This screw drives the carriage along the crossbeam of a desktop mill at up to 720 rpm, through two nuts with an M8 × 1.25 thread that work between 37 and 287 mm from the face against which its bearings are clamped. On one side of that face sit two bearings of 6 mm bore, 14.4 mm long with the spacer between them, then a thin M6 × 0.75 nut 3 mm high, and a hand wheel with a 5 mm bore from 21.7 to 34.7 mm and a set screw at 26.5 mm; on the other side a 5 mm coupling hub grips from 315.3 to 322.3 mm, with its set screw in the middle. The motor gives up to 0.4 N m, a stall can push 400 N along the screw, chips and grease are about, and 200 are needed a year.

I roll the M8 thread on C45 rod, which is quick and leaves smooth flanks for the nuts, then turn both ends.

The longest loaded length is 287 mm. Taken as hinged at both ends, with a 6.47 mm root, the screw buckles at π² × 206,000 × 85.8 / 287² = 2,100 N, five times the stall load.

The bearing journal is 5.99 mm, so the inner rings slide on and the nut can clamp them against the shoulder. A 4.9 mm relief follows and ends 0.2 mm beyond the bearings' outer face, so the nut tightens on the ring and not on the end of its thread.

Both tips are 5 mm in diameter. The wheel's is 15.5 mm long and enters the wheel by 11.7 mm; the coupling's is 7.5 mm. Flats 0.5 mm deep take the set screws. Even counted as a 4.5 mm shaft, the driven end sees only 16 × 400 / (π × 4.5³) = 22 MPa.

The model, in build123d:

```python
"""X lead screw."""

from build123d import *

SHEET = 3.04
HEAVY = 3.42
UPRIGHT_T = 9.53
EDGE = 0.4  # broken edges and lead-ins
BUFFER_H = 3
SHAFT_D = 5
SHAFT_L = 18
FLAT = 0.5
COUPLING_L = 20
COUPLING_HUB = 7
COUPLING_Z = SHAFT_L - COUPLING_HUB
SCREW_D = 8
BEARING_ID = 6
BEARING_FLANGE = 1.2
JOURNAL_GRIP = 0.004
JOURNAL_SLIP = 0.01
JOURNAL = BEARING_ID - JOURNAL_SLIP
TAIL_JOURNAL_D = BEARING_ID + JOURNAL_GRIP
HOUSING_WALL = 12
BEARING_SPAN = HOUSING_WALL + 2 * BEARING_FLANGE
LOCK_NUT_H = 3
RELIEF_D = 4.9
RELIEF_L = 1.5
RELIEF_UNDER = 1.3
THREAD_OUT = 0.5
END_L = COUPLING_HUB + THREAD_OUT
CLAMP_L = BEARING_SPAN + LOCK_NUT_H + THREAD_OUT  # what a screw's fixed end carries
SCREW_END_Z = COUPLING_Z + COUPLING_L - COUPLING_HUB
SHOULDER_Z = SCREW_END_Z + END_L + CLAMP_L
BASE_REAR = 227
REAR_INSIDE = BASE_REAR - HEAVY
Y_MOTOR_Y = -89
TAIL_T = 13
TAIL_FLOAT = 1
TAIL_JOURNAL = 8
TAIL_Y = REAR_INSIDE - TAIL_T
BEAM_L = 350
GANTRY_W = BEAM_L + 2 * UPRIGHT_T
END_T = HOUSING_WALL
X_SHOULDER = BEAM_L / 2 - END_T - BEARING_FLANGE
X_SCREW_TIP = -GANTRY_W / 2 + SCREW_END_Z
X_END_L = 15.5
HEAD_TOP = 104
HEAD_BOTTOM = -60.5
CUT = Mode.SUBTRACT


def outline(*corners, on=Plane.XY):
    """A sketch through corners (u, v) or (u, v, radius)."""
    if sum(a[0] * b[1] - a[1] * b[0] for a, b in zip(corners, corners[1:] + corners[:1])) < 0:
        corners = corners[::-1]
    with BuildSketch(on) as sketch:
        Polygon(*[c[:2] for c in corners], align=None)
        for u, v, radius in (c for c in corners if len(c) == 3):
            fillet(sketch.vertices().sort_by_distance((u, v, 0))[0], radius)
    return sketch.sketch


def slab(x, y, z, mode=Mode.ADD):
    """A box between two values on each axis."""
    with Locations((sum(x) / 2, sum(y) / 2, sum(z) / 2)):
        Box(abs(x[1] - x[0]), abs(y[1] - y[0]), abs(z[1] - z[0]), mode=mode)


def both(size):
    return -size / 2, size / 2


def turned(*profile, mode=Mode.ADD):
    """A body of revolution about z through (radius, z) corners."""
    revolve(outline(*profile, on=Plane.XZ), Axis.Z, mode=mode)


def fixed_end(end_l):
    """Profile of a screw's fixed end, from its tip to the shoulder at z = 0: shaft end, M6 x 0.75, relief, journal."""
    crest, seat, journal, thread = BEARING_ID / 2, JOURNAL / 2, RELIEF_UNDER - BEARING_SPAN, -CLAMP_L
    tip = thread - end_l
    return [(0, tip), (SHAFT_D / 2 - EDGE, tip), (SHAFT_D / 2, tip + EDGE), (SHAFT_D / 2, thread), (crest, thread + 0.5), (crest, journal - RELIEF_L), (RELIEF_D / 2, journal - RELIEF_L),
            (RELIEF_D / 2, journal), (seat, journal), (seat, 0), (SCREW_D / 2 - 0.2, 0), (SCREW_D / 2, 0.2)]


def free_end(z, d, length):
    """Profile of a screw's other end, from where the thread stops."""
    return [(SCREW_D / 2, z - 0.7), (SCREW_D / 2 - 0.7, z), (d / 2, z), (d / 2, z + length - EDGE), (d / 2 - EDGE, z + length), (0, z + length)]


X_THREAD_L = X_SHOULDER - X_SCREW_TIP - END_L
Y_THREAD_L = TAIL_Y - BEARING_FLANGE - TAIL_FLOAT - Y_MOTOR_Y - SHOULDER_Z
Z_THREAD_L = HEAD_TOP - SHOULDER_Z - HEAD_BOTTOM - SHEET - BUFFER_H
SCREW_PROFILES = {
    "X": fixed_end(X_END_L) + free_end(X_THREAD_L, SHAFT_D, END_L),
    "Y": fixed_end(END_L) + free_end(Y_THREAD_L, TAIL_JOURNAL_D, TAIL_JOURNAL),
    "Z": fixed_end(END_L) + [(SCREW_D / 2, Z_THREAD_L - 0.8), (SCREW_D / 2 - 0.8, Z_THREAD_L), (0, Z_THREAD_L)],
}
FLAT_L = {"X": 10, "Y": 6.5, "Z": 6.5}
SCREW_FLATS = {axis: [(p[0][1], p[0][1] + FLAT_L[axis])] + [(p[-1][1] - FLAT_L["Y"], p[-1][1])] * (axis == "X") for axis, p in SCREW_PROFILES.items()}
axis = "X"

with BuildPart() as screw:
    turned(*SCREW_PROFILES[axis])
    for span in SCREW_FLATS[axis]:
        slab((SHAFT_D / 2 - FLAT, SHAFT_D / 2), both(SHAFT_D), span, CUT)

result = screw.part
```
